Flat-backed equipment has to hang on an upright steel tube of 140 mm outside diameter. Two of these saddles, 292 mm apart in height, carry each unit. Its back lies in a plane 110 mm from the tube's axis and is held by two M6 screws per saddle, 60 mm either side of the centre line; up to 13 mm of each screw enters the saddle. The heavier unit weighs about 50 kg, with its centre of mass 180 mm out from that plane, and swings with the tube. A second pair sits on the tube's opposite side at the same heights, and must not meet the first. A machine takes four, or 480 a year.

The unit pulls the upper saddle outward with 50 × 9.81 × 180 / 292 = 302 N, about 150 N for each screw, and each saddle carries some 245 N of weight. That is little, so a single flat plate will do, laser cut from S235 and set level against the tube.

It is 12 mm thick because the screws enter its edge: an M6 thread then has 3 mm of steel on either side. The threads are 16 mm deep and are tapped after welding. The width of 150 mm leaves 15 mm outside each screw's axis.

The tube's curve is cut into the back, and the plate wraps round to 30 mm short of the tube's middle. That gives 129° of contact for the weld and leaves 60 mm between opposite saddles.

The model, in CadQuery:

```python
"""Cabinet saddle."""

import cadquery as cq

PITCH = {4: 0.7, 5: 0.8, 6: 1, 8: 1.25, 10: 1.5, 12: 1.75, 16: 2}
DRILL_POINT = 0.3  # its height, times the diameter


def both(size):
    return -size, size


TURRET_D = 140
PLATE_T = 12
CABINET_Y = -110
SADDLE_W = 150
SADDLE_SCREW_X = 60
SADDLE_LIP = 30
SADDLE_TAP = 16


def tapped(d, depth, at):
    """Blind thread along +y, drilled two pitches deeper."""
    drill = round(d - PITCH[d] + 0.01, 1)
    drill_depth = depth + 2 * PITCH[d]
    return (
        cq.Workplane("XY", origin=at)
        .polyline(
            [
                (0, 0),
                (d / 2, 0),
                (d / 2, depth),
                (drill / 2, depth),
                (drill / 2, drill_depth),
                (0, drill_depth + DRILL_POINT * drill),
            ]
        )
        .close()
        .revolve(360, (0, 0, 0), (0, 1, 0))
    )


SADDLE_HOLES = [(x, CABINET_Y, PLATE_T / 2) for x in both(SADDLE_SCREW_X)]

saddle = (
    cq.Workplane("XY")
    .moveTo(-SADDLE_W / 2, CABINET_Y)
    .lineTo(SADDLE_W / 2, CABINET_Y)
    .lineTo(SADDLE_W / 2, -SADDLE_LIP)
    .lineTo(-SADDLE_W / 2, -SADDLE_LIP)
    .close()
    .extrude(PLATE_T)
    .cut(cq.Workplane("XY").circle(TURRET_D / 2).extrude(PLATE_T))
)
for at in SADDLE_HOLES:
    saddle = saddle.cut(tapped(6, SADDLE_TAP, at))

result = saddle
```
